- Drives a gantry axis along a fixed rack.
- The rack has module 5, a 20° pressure angle and hardened teeth 39.5 mm wide. Its pitch line runs 60 mm from the gearbox shaft's axis, and the mesh can be adjusted.
- The gearbox shaft is 55 mm across. Its seat is 35.5 mm long, from a collar of 70 mm to the end, where there is an M12 thread. A key, 16 mm wide, stands 4 mm above it.
- Force at the rack: 7.2 kN continuous, 18 kN at peak. It reverses with every stop, and a loose fit would soon hammer out.
- Up to 200 rpm; greased by a felt wheel.
- Eighty a year.

A pitch radius of 60 mm at module 5 means 24 teeth. The width is 36 mm: inside the rack's 39.5 mm, and 0.5 mm longer than the shaft's seat, so a cap on the end clamps the pinion and not the shaft.

Each tooth here works far more often than any on the rack. At 18 kN the flanks see about 970 MPa. So I use 16MnCr5, turned, hobbed, broached, case-hardened and ground: a hard skin on a tough core.

The peak torque is 18 kN × 0.06 m = 1,080 N m, reversing. A key alone would work loose, so the bore is 0.08 mm smaller than the shaft and the pinion goes on hot. That gives about 110 MPa of pressure, and a grip of some 2,500 N m at a friction of 0.15, with the keyway's width left out. The keyway should only clear the shaft's key. At 16 mm wide like the key, it would have no room at the sides, and the hot pinion could jam half-way on. So the keyway's width is 16 D10, which is 0.05 to 0.12 mm more, and it clears the key by 0.3 mm on top. It leaves 22 mm of steel below the tooth roots.

CAD program (build123d, mm):

```python
"""Travel pinion."""

import math
from dataclasses import dataclass
from build123d import *

X, Y, Z = Vector(1, 0, 0), Vector(0, 1, 0), Vector(0, 0, 1)
LEAD_IN = 0.5  # chamfer on spigots, bores and shaft ends


def tight(d):
    """A bore that is pressed onto a ground shaft: over twice IT6 smaller."""
    return d - (0.03 if d <= 30 else 0.04 if d <= 80 else 0.05)


def facing(origin, normal, along=None):
    """A face that looks along normal."""
    return Plane(origin, x_dir=along or (Y if abs(normal.X) > 0.9 else X), z_dir=normal)


def level(z, normal=Z):
    return facing((0, 0, z), normal)


def polar(r, degrees):
    return r * math.cos(math.radians(degrees)), r * math.sin(math.radians(degrees))


@dataclass
class Seat:
    """A machined face and its bores, each (diameter, depth). spot: the diameter and height of a counterbore above the face, where that is sunk."""
    face: Plane
    bores: list
    spot: tuple = None


@dataclass
class Gear:
    module: float
    teeth: int
    width: float
    shaft: float
    key: tuple  # width, and height above the shaft, DIN 6885
    shrink: float = 0  # interference of a hub that goes on hot, and carries the whole torque by it

    @property
    def bore(self):
        return self.shaft - self.shrink if self.shrink else tight(self.shaft)


TRAVEL_PINION = Gear(5, 24, 36, 55, (16, 4), shrink=0.08)
BACKLASH = 0.15
KEY_PLAY = 0.08  # of the keyway over the key's width: 16 D10, 0.05 to 0.12


def half_section(points):
    """A sketch through (radius, z) points, to revolve about z."""
    with BuildSketch(Plane.XZ) as sketch:
        Polygon(*points, align=None)
    return sketch.sketch


def corners(steps):
    return [(d / 2, z) for d, *ends in steps for z in ends]


def drum(face, points):
    """A solid of revolution through (radius, depth) points behind a face."""
    with BuildPart() as solid:
        revolve(half_section([(0, -points[-1][1]), *[(r, -z) for r, z in points[::-1]], (0, -points[0][1])]), Axis.Z)
    return face.location * solid.part


def bore(*seats):
    cuts = []
    for seat in (seat for seat in seats if seat.bores):
        r = seat.bores[0][0] / 2
        steps = corners((d, top, floor) for (d, floor), top in zip(seat.bores, [LEAD_IN] + [floor for _, floor in seat.bores]))
        sunk = corners([(seat.spot[0], -seat.spot[1], 0)]) if seat.spot else []
        cuts.append(drum(seat.face, [*sunk, (r + LEAD_IN, 0), *steps]))
    add(cuts, mode=Mode.SUBTRACT)


def keyway(d, key, z0, z1):
    with Locations((0, 0, z0)):
        Box(d / 2 + key[1] + 0.3, key[0] + KEY_PLAY, z1 - z0, align=(Align.MIN, Align.CENTER, Align.MIN), mode=Mode.SUBTRACT)


def tooth_half_angle(module, teeth, r):
    """Degrees from a 20 degree involute tooth's middle to its flank at radius r."""
    pitch_r, pressure = module * teeth / 2, math.radians(20)
    here = math.acos(min(1, pitch_r * math.cos(pressure) / r))
    return math.degrees((math.pi * module / 2 - BACKLASH) / 2 / pitch_r + math.tan(pressure) - pressure - math.tan(here) + here)


def gear_outline(gear, play=0):
    """With play, the socket that the teeth slide in."""
    m, teeth = gear.module, gear.teeth
    root, tip = m * (teeth / 2 - 1.25), m * (teeth / 2 + (1.25 if play else 1))
    start = max(root, m * teeth / 2 * math.cos(math.radians(20)))
    flank = [(r, tooth_half_angle(m, teeth, r) + math.degrees(play / 2 / r)) for r in (start, (start + tip) / 2, tip)]
    flare = math.degrees(0.5 * (start - root) / root)  # the hob's fillet
    foot, pitch, edges = flank[0][1] + flare, 360 / teeth, []
    blend = [(root, foot), (root + 0.3 * (start - root), foot - 0.6 * flare), flank[0]]
    for at in (k * pitch for k in range(teeth)):
        for side in (-1, 1):
            edges.append(Edge.make_three_point_arc(*[polar(r, at + side * half) for r, half in flank]))
            if start > root:
                edges.append(Edge.make_three_point_arc(*[polar(r, at + side * half) for r, half in blend]))
        edges.append(Edge.make_three_point_arc(*[polar(tip, at + side * flank[-1][1]) for side in (-1, 0, 1)]))
        edges.append(Edge.make_line(polar(root, at + foot), polar(root, at + pitch - foot)))
    return Face(Wire.combine(edges)[0])


gear = TRAVEL_PINION

with BuildPart() as wheel:
    extrude(gear_outline(gear), gear.width, dir=Z)
    bore(*[Seat(face, [(gear.bore, gear.width / 2)]) for face in (level(0, -Z), level(gear.width))])
    keyway(gear.shaft, gear.key, 0, gear.width)

result = wheel.part
```
